Covers and anchors the power lead where it enters a servo motor. Datum: the frame's flat top, x across, y to the rear, z up.

- Frame: a wire slot, 10 x 5.6 mm, centred at (0, 10); two M2 threads at (±7.5, 14). Seams cross the body at y = 16 and 21; the seal must stay ahead of them.
- Gasket: 0.9 mm sheet with a raised 0.2 mm bead round the slot, to be squeezed to 0.8 mm in all. The bead's rear run lies at y = 14 in the middle and bends forward, to y = 11.5, to pass in front of the screws, round which the sheet has 4 mm holes.
- Lead: 7 mm, six cores, leaves forwards with its centre at z = 6.2. A rubber bush, 8.8 mm across its neck, suits a 1.5 mm wall.
- A crimped flange, 13 x 10.2 x 1 mm on a 9 mm barrel, sits behind the bush. No pull, push or twist may reach the cores.
- IP55, about 110 °C, oil mist. 20,000 a year.

Walls, ribs and screw seats in one insulating shell point to injection moulding. PBT-GF30 bears the heat and oil.

The shell is 21.5 mm wide and 23 mm long, with 1.5 mm walls. It rises 12.2 mm above its rim over the lead, under a bevelled roof, and steps down to 7.7 mm at the rear, where the screw heads sit.

Two round feet reach 0.8 mm below the rim and stand on the frame. They, not the screws' torque, set the gasket's squeeze: 1.1 mm of sheet and bead goes to 0.8, or 27 %. A cross wall between the screws presses the bead's rear run at y = 14, so the seal closes on the frame alone, ahead of the seams.

The lead's hole is 8.4 mm, which squeezes the 8.8 mm bush by 0.2 mm all round. Behind it, two ribs shut in the crimped flange but let its barrel through. The flange takes pull and push, and its flat sides stop twist.

The part in FreeCAD (millimetres):

```python
"""Power lead block. Its z = 0 is the rim, 0.8 mm above the frame's flat top."""

import math

import FreeCAD as App
import Part
from FreeCAD import Vector

SQUEEZED = 0.8
DRAFT = 1
CLEAR = {2: 2.4, 3: 3.4, 4: 4.3}
BLOCK_EDGE = 0.5
BLOCK_WALL = 1.5
POWER_L = 23
POWER_W = 21.5
POWER_H = 12.2
POWER_EAVES = 9.7
POWER_ROOF = 12
POWER_STEP_AT, POWER_STEP_H, POWER_LEAD_H, POWER_LEAD_D = 13.5, 7.7, 5.4, 7
POWER_SCREWS, HEAD_POCKET = [(-7.5, 14), (7.5, 14)], 4.6  # the screws' holes go through the frame's wall, and thread lock seals them
POWER_FOOT = 3.8
RIB = 1.2
BUSH_WALL = 0.7
BUSH_RIM_T = 1
POWER_FERRULE = (13, 10.2, 9)
FERRULE_T = 1
FERRULE_PLAY = 0.1


def outline(points):
    """A polygon's face."""
    return Part.Face(Part.makePolygon(points + points[:1]))


def cones(places, d, z, height, taper):
    """Drafted pins from the level z, down if the height is negative; d is their diameter at z."""
    end = d / 2 - abs(height) * math.tan(math.radians(taper))
    way = Vector(0, 0, 1 if height > 0 else -1)
    return [Part.makeCone(d / 2, end, abs(height), Vector(x, y, z), way) for x, y in places]


def drafted_block(w, y0, y1, high):
    """A block with upright edges rounded by 1 at its foot, and all its sides drafted."""
    up = Vector(0, 0, 1)
    lift = up * high
    r0, r1 = 1, 1 - high * math.tan(math.radians(DRAFT))
    centres = [Vector(w - 1, y1 - 1, 0), Vector(1 - w, y1 - 1, 0), Vector(1 - w, y0 + 1, 0), Vector(w - 1, y0 + 1, 0)]
    ways = [Vector(1, 0, 0), Vector(0, 1, 0), Vector(-1, 0, 0), Vector(0, -1, 0)]
    faces, foot, top = [], [], []
    for i, centre in enumerate(centres):
        start, end, after = ways[i], ways[(i + 1) % 4], centres[(i + 1) % 4]
        slant = Part.makeLine(centre + start * r0, centre + start * r1 + lift)
        faces.append(slant.revolve(centre, up, 90))
        a, b = centre + end * r0, after + end * r0
        c, d = after + end * r1 + lift, centre + end * r1 + lift
        faces.append(outline([a, b, c, d]))
        foot += [Part.makeCircle(r0, centre, up, 90 * i, 90 * i + 90), Part.makeLine(a, b)]
        top += [Part.makeCircle(r1, centre + lift, up, 90 * i, 90 * i + 90), Part.makeLine(d, c)]
    faces += [Part.Face(Part.Wire(foot)), Part.Face(Part.Wire(top))]
    return Part.Solid(Part.Shell(faces))


def drafted_rib(x0, x1, y0, y1):
    """A rib that gets thicker towards the roof."""
    grow = POWER_H * math.tan(math.radians(0.5))
    wires = []
    for z, g in ((0, 0), (POWER_H, grow)):
        points = [Vector(x0 - g, y0 - g, z), Vector(x1 + g, y0 - g, z), Vector(x1 + g, y1 + g, z), Vector(x0 - g, y1 + g, z)]
        wires.append(Part.makePolygon(points + points[:1]))
    return Part.makeLoft(wires, True, True)


BUSH_AT = BLOCK_WALL + 0.1  # the inner face of the power block's front wall, at the lead's height


def power_block_form(wall):
    """The power lead's block from outside, or with a wall its room."""
    w, roof, eaves, high = POWER_W / 2 - wall, POWER_ROOF / 2 - wall / 4, POWER_EAVES - wall / 2, POWER_H - wall
    step_at, step = POWER_STEP_AT - wall, POWER_STEP_H - wall
    form = drafted_block(w, wall, POWER_L - wall, high)
    gable = [(-w, 0), (w, 0), (w, eaves), (roof, high), (-roof, high), (-w, eaves)]
    form = form.common(outline([Vector(x, 0, z) for x, z in gable]).extrude(Vector(0, POWER_L, 0)))
    back = [(step_at, step), (POWER_L, step), (POWER_L, POWER_H), (step_at - 0.2, POWER_H)]
    form = form.cut(outline([Vector(-POWER_W, y, z) for y, z in back]).extrude(Vector(2 * POWER_W, 0, 0)))
    form = form.removeSplitter()
    if wall:
        form = form.cut(cones(POWER_SCREWS, HEAD_POCKET + 2, 0, POWER_H, -DRAFT))
        # a cross wall that presses the gasket's bead, and two ribs behind the ferrule's flange
        cross_x, cross_y = POWER_SCREWS[1]
        rib_x = (POWER_FERRULE[2] + 0.8) / 2
        rib_y = BUSH_AT + BUSH_RIM_T + FERRULE_T + FERRULE_PLAY + RIB / 2
        rib_t = RIB - 0.2
        form = form.cut([
            drafted_rib(-cross_x, cross_x, cross_y - RIB / 2, cross_y + RIB / 2),
            drafted_rib(-POWER_W / 2, -rib_x, rib_y - rib_t / 2, rib_y + rib_t / 2),
            drafted_rib(rib_x, POWER_W / 2, rib_y - rib_t / 2, rib_y + rib_t / 2),
        ])
    else:
        edges = [e for e in form.Edges if e.CenterOfMass.z > eaves and e.CenterOfMass.y < step_at - 1]
        form = form.makeFillet(BLOCK_EDGE, edges)
    return form


block = power_block_form(0)
block = block.cut(power_block_form(BLOCK_WALL))
block = block.cut(cones(POWER_SCREWS, HEAD_POCKET, POWER_STEP_H, POWER_H, -DRAFT))
block = block.fuse(cones(POWER_SCREWS, POWER_FOOT, 0, -SQUEEZED, DRAFT)).removeSplitter()
block = block.cut(cones(POWER_SCREWS, CLEAR[2], -SQUEEZED, POWER_STEP_H + SQUEEZED, 0.5))
block = block.cut(Part.makeCylinder(POWER_LEAD_D / 2 + BUSH_WALL, 2 * BLOCK_WALL, Vector(0, 0, POWER_LEAD_H), Vector(0, 1, 0)))

result = block.removeSplitter()
Part.show(result)
```
